An arm carries one rear motor of a quadcopter and is the piece that crashes break. From the body's centre, x right, y forward, for the right side:

- Motor axis at (117.8, −126.6); M3 holes on any circle from 16 to 19 mm. It pulls 15 N upward.
- Root between two flat plates that end 143 mm from the motor; M3 screws at (14.3, −26.5) and (18.2, −8.8).
- An inner key, 5.8 mm thick, reaches x = 13.3. It has a wing 7.4 mm wide along the x axis, out to x = 16.3, and a horn 6.4 mm wide round a fixed screw at (15.25, −15.25), pointing outward 25° aft and ending 3.6 mm past the screw. A wedge flank parallel to it starts at (17.3, −3.9). The plates must grip the arm, not the key.
- The arm slides off the horn with the fixed screw in place.
- Brace below, M3 at (72.6, −65.4) and (76.9, −91.7).
- A foot guard's barb, 7.1 mm round, enters from below on the motor axis.
- Same spare left and right; must not conduct; light and cheap.
- 1,000 a year.

Since crashes use these up, sheet price matters. Phenolic laminate is cheap, does not conduct, and is about a quarter lighter than glass-epoxy. It is routed.

Thickness is 6 mm, 0.2 mm more than the key, so the plates clamp the arm. Ordinary sheet can be 0.3 mm thin, though, and the plates would then grip the key: it must be ordered sanded to 6 ± 0.1 mm. The shank tapers from about 11 mm to 10 mm. At its inner end the motor gives 15 × 119 = 1,785 N mm on 66 mm³, or 27 MPa. The motor rises about 9 mm at full thrust, an estimate to be tested; that is the cost of this material.

The root's socket has 0.2 mm of play round the horn, except on the flank toward the wedge, where it bears. It is open inward, so the arm slides off along 25°.

Four radial slots take every motor circle from 16 to 19 mm, and a 7.5 mm bore takes the barb. Lugs carry the brace screws beside the shank. Edges are broken on both faces, so the arm serves either way up.

The part in CadQuery (millimetres):

```python
"""Rear arm, about its motor's axis and its middle plane, with its tip toward +x; turned over, it is the left arm."""

import math
import cadquery as cq

M3_CLEAR = 3.2
ARM_T = 6
EDGE_BREAK = 0.3
REAR_MOTOR, REAR_SWEEP = (117.8, -126.6), -48.2
MID_POST = (14.3, 26.5)
ROOT_BOLT = (18.2, 8.8)
STACK_LARGE = 30.5
MOTOR_PATTERNS, MOTOR_BORE = (16, 19), 7.5
PAD_CORNERS = [(-19.5, 5, 25), (-8, 11.2, 4), (-1.5, 10, 8), (7, 11.8, 5), (24, 0, 3.5)]
PAD_WINDOW = [(6.8, 0, 1.4), (12.3, -4.9, 1.4), (18.6, 0, 1.4), (12.3, 4.9, 1.4)]
WEDGE_ANGLE, WEDGE_IN, WEDGE_HALF = 25, 17.3, 3.9
KEY_HALF = 13.3
KEY_WING_HALF = 3.7
HORN_HALF, HORN_L, HORN_R = 3.2, 3.6, 2.5  # round each fixed screw, parallel to the wedge's flank
KEY_PLAY = 0.2
ROOT_HEEL_X = 10
ROOT_SIDE_X = 24
REAR_EDGES = ((25.5, 13.4, 10), (35, 41, 30))
ROOT_SHOULDER = (16.5, 31, 6)
BRACE_START, BRACE_ANGLE, BRACE_HOLES = (55.2, 39.6), -80.6, (0, 15, 106.4, 133.1)
LUG_W = 7.6
LUG_BLEND = 4


def outline(corners):
    """A polygon whose corners (x, y, radius) are rounded."""
    points = [c[:2] for c in corners]
    shape = cq.Sketch().polygon(points + points[:1])
    for x, y, radius in corners:
        shape = shape.reset().vertices(cq.selectors.NearestToPointSelector((x, y, 0))).fillet(radius)
    return shape.reset()


def along(start, angle, distance, aside=0):
    c, s = math.cos(math.radians(angle)), math.sin(math.radians(angle))
    return (start[0] + distance * c - aside * s, start[1] + distance * s + aside * c)


def wedge_flank(x):
    return WEDGE_HALF + (x - WEDGE_IN) * math.tan(math.radians(WEDGE_ANGLE))


def horn(distance, aside):
    """A point of the key's horn, from the fixed screw along the wedge's flank, with y positive; arm_outline mirrors it to the rear."""
    return along((STACK_LARGE / 2, STACK_LARGE / 2), WEDGE_ANGLE, distance, aside)


def horn_flank(x, aside):
    start = horn(0, aside)
    return (x, start[1] + (x - start[0]) * math.tan(math.radians(WEDGE_ANGLE)))


BRACE_BOLTS = [along(BRACE_START, BRACE_ANGLE, d) for d in BRACE_HOLES]
PAD_OUTLINE = [(u, -v, r) for u, v, r in PAD_CORNERS[:-1]] + PAD_CORNERS[::-1]


def arm_outline(motor, sweep, edges):
    """A right-hand rear arm in its place in the frame: root, shank and motor pad."""
    butt, heel, end, back = KEY_HALF + KEY_PLAY, KEY_WING_HALF + KEY_PLAY, HORN_L + KEY_PLAY, HORN_HALF + KEY_PLAY
    # The socket bears on the horn's flank that faces the wedge, and is open inward, so that the arm slides off with the fixed screw in place
    socket = [(*horn_flank(ROOT_HEEL_X, back), 1.5), (*horn(end, back), HORN_R), (*horn(end, -HORN_HALF), HORN_R), (*horn_flank(butt, -HORN_HALF), 2.5)]
    root = [edges[1], ROOT_SHOULDER, (ROOT_HEEL_X, ROOT_SHOULDER[1], 4), *socket, (butt, heel, 2.5), (WEDGE_IN, WEDGE_HALF, 2), (ROOT_SIDE_X, wedge_flank(ROOT_SIDE_X), 1), edges[0]]
    pad = [(*along(motor, sweep, u, -v), r) for u, v, r in PAD_OUTLINE]
    return outline([(x, -y, r) for x, y, r in root] + pad)


motor = REAR_MOTOR
sweep = REAR_SWEEP
lugs = BRACE_BOLTS[2:]
lug_span = math.dist(*lugs)
middle = ((lugs[0][0] + lugs[1][0]) / 2, (lugs[0][1] + lugs[1][1]) / 2)
underside = (0, 0, -ARM_T / 2)

shank = cq.Workplane("XY", origin=underside).placeSketch(arm_outline(motor, sweep, REAR_EDGES)).extrude(ARM_T)
brace_lugs = (
    cq.Workplane("XY", origin=underside)
    .pushPoints([middle])
    .slot2D(lug_span + LUG_W, LUG_W, BRACE_ANGLE)
    .extrude(ARM_T)
)

# Root, shank and brace lugs, in their place in the frame
arm = (
    shank.union(brace_lugs)
    .edges("|Z")
    .filter(lambda e: math.dist((e.Center().x, e.Center().y), middle) < lug_span and e.distance(shank.val()) < 0.001)
    .fillet(LUG_BLEND)
)
# The outer edges of the lower and upper face
arm = arm.faces("<Z or >Z").edges().chamfer(EDGE_BREAK)
arm = (
    arm.pushPoints(lugs + [(x, -y) for x, y in (MID_POST, ROOT_BOLT)])
    .circle(M3_CLEAR / 2)
    .cutBlind(ARM_T)
)

# Motor pad, about the motor's axis
arm = arm.translate((-motor[0], -motor[1], 0)).rotate((0, 0, 0), (0, 0, 1), -sweep)
arm = arm.pushPoints([(0, 0)]).circle(MOTOR_BORE / 2).cutBlind(ARM_T)
arm = (
    arm.polarArray(sum(MOTOR_PATTERNS) / 4, 45, 360, 4)
    .slot2D((MOTOR_PATTERNS[1] - MOTOR_PATTERNS[0]) / 2 + M3_CLEAR, M3_CLEAR)
    .cutBlind(ARM_T)
)
pad_window = cq.Workplane("XY", origin=underside).placeSketch(outline(PAD_WINDOW)).extrude(ARM_T)
arm = arm.cut(pad_window)

result = arm
```
